Below a hot resistor cage, the installer's cables end in a separate box, open at the front for wiring.

Sizes are from the centre plane, the wall and down from the cage's underside.
- Cage floor, which closes the top: M4 screws come down ±44.5 mm from centre, 25 and 95 mm from the wall.
- Cover: a flat plate hooked into the cage floor, its back 105 mm from the wall. M4 screws ±46 mm from centre, 121 mm down.
- Hat rail, 35 mm wide and 100 mm long: seat 12.5 mm from the wall, centred 50 mm down, M4 screws at ±42.5. Its terminals are up to 60 mm high and stand 62.5 mm off the seat.
- Left side: glands M32 (hole 32.4) and M16 (hole 16.4). Cores of 35 mm² turn up into the terminals.
- Room: 220 mm down.
- Earthed; no 12.5 mm openings.
- 1,500 a year.

The box is one blank of 1.5 mm galvanised steel, punched and folded, so there are no welds and its zinc stays whole. It measures 110 mm wide, 150 mm high and 94 mm deep.

The height comes from the power cable. The M32 hole sits 125 mm down, which leaves 45 mm between its axis and the terminals' lower mouths for the bend. The M16 hole sits higher and further forward, clear of the larger gland's nut.

At the top, 17 mm flanges turn in from both sides to meet the cage floor's screws. The floor turns up 38 mm at the front to carry the cover screws. All eight threads are M4, tapped in drawn collars. Collar and sheet give 3 mm of thread, where the bare sheet would give 1.5 mm.

The part in OpenSCAD (millimetres):

```openscad
// Terminal box. Its underside is z = 0 and the cage's underside z = BOX_H; the wall is y = 0 and the front faces -y.

$fn = 96;

SHEET = 1.5;
BOX_W = 110;
BOX_H = 150;
BOX_BACK = -11;
BOX_FRONT = -105;
BOX_FLANGE = 17;
BOX_UPSTAND = 38;
GLAND_HOLES = [[-52, 25, 32.4], [-72, 61, 16.4]];  // y, z, d: EN 62444 glands M32 and M16
COVER_SCREWS = [[-46, 29], [46, 29]];
BOX_SCREWS = [for (x = [-44.5, 44.5], y = [-25, -95]) [x, y]];
COLLAR_H = 1.5;  // drawn and tapped M4
HAT_Z = 100;
HAT_SCREW_X = [-42.5, 42.5];

x = (BOX_W - SHEET) / 2;
bend = 2 * SHEET;
back = BOX_BACK - SHEET / 2;
front = BOX_FRONT + SHEET / 2;
roof = BOX_H - SHEET / 2;
eps = 0.01;

function direction(a, b) = (b - a) / norm(b - a);

// Quarter arc of radius r in the fold at p, between its neighbours a and b
function fold(a, p, b, r, t) =
    let (u = direction(p, a), v = direction(p, b), c = p + 1.5 * t * (u + v), n = $fn / 4)
    [for (i = [0:n]) c - r * (v * cos(90 * i / n) + u * sin(90 * i / n))];

// One skin of the sheet, with radius r in its folds
function skin(points, r, t) =
    let (n = len(points), d = 1.5 * t - r)
    concat(
        [points[0] + d * direction(points[1], points[2])],
        [for (i = [1:n - 2]) each fold(points[i - 1], points[i], points[i + 1], r, t)],
        [points[n - 1] + d * direction(points[n - 2], points[n - 3])]
    );

// Section of a folded sheet about its middle line; the inside radius is one thickness.
// The folds are square and all turn the same way.
module folded(points, t) {
    inside = skin(points, t, t);
    outside = skin(points, 2 * t, t);
    polygon(concat(inside, [for (i = [len(outside) - 1:-1:0]) outside[i]]));
}

// A folded U by its outside sizes; the legs rise from the base, or fall if negative.
module channel(start, end, base, leg, t) {
    middle = base + (leg > 0 ? t : -t) / 2;
    a = start + t / 2;
    b = end - t / 2;
    folded([[a, base + leg], [a, middle], [b, middle], [b, base + leg]], t);
}

// Places children on the sheet's face where each screw enters, with z pointing away from the collar
module collars() {
    for (p = COVER_SCREWS)
        translate([p[0], BOX_FRONT, p[1]]) rotate([90, 0, 0]) children();
    for (p = BOX_SCREWS)
        translate([p[0], p[1], BOX_H]) children();
    for (at = HAT_SCREW_X)
        translate([at, BOX_BACK - SHEET, HAT_Z]) rotate([90, 0, 0]) children();
}

module box() {
    difference() {
        union() {
            // back and sides
            translate([0, 0, bend])
                linear_extrude(BOX_H - 2 * bend)
                    channel(-BOX_W / 2, BOX_W / 2, BOX_BACK, BOX_FRONT - BOX_BACK, SHEET);

            // floor, turned up for the cover screws
            rotate([90, 0, 90])
                linear_extrude(BOX_W - 2 * bend, center = true)
                    folded([[back, BOX_UPSTAND], [back, SHEET / 2],
                            [front, SHEET / 2], [front, BOX_UPSTAND]], SHEET);

            // top flanges
            for (s = [-1, 1])
                translate([0, BOX_BACK - 2 * bend, 0])
                    rotate([90, 0, 0])
                        linear_extrude(BOX_BACK - BOX_FRONT - 2 * bend)
                            folded([[s * x, BOX_H / 2], [s * x, roof],
                                    [s * (BOX_W / 2 - BOX_FLANGE), roof]], SHEET);

            collars()
                translate([0, 0, -SHEET - COLLAR_H])
                    cylinder(d = 4 + SHEET, h = SHEET + COLLAR_H);
        }

        for (g = GLAND_HOLES)
            translate([0, g[0], g[1]])
                rotate([0, -90, 0])
                    cylinder(d = g[2], h = BOX_W);

        collars()
            translate([0, 0, -SHEET - COLLAR_H - eps])
                cylinder(d = 4, h = SHEET + COLLAR_H + 2 * eps);
    }
}

box();
```
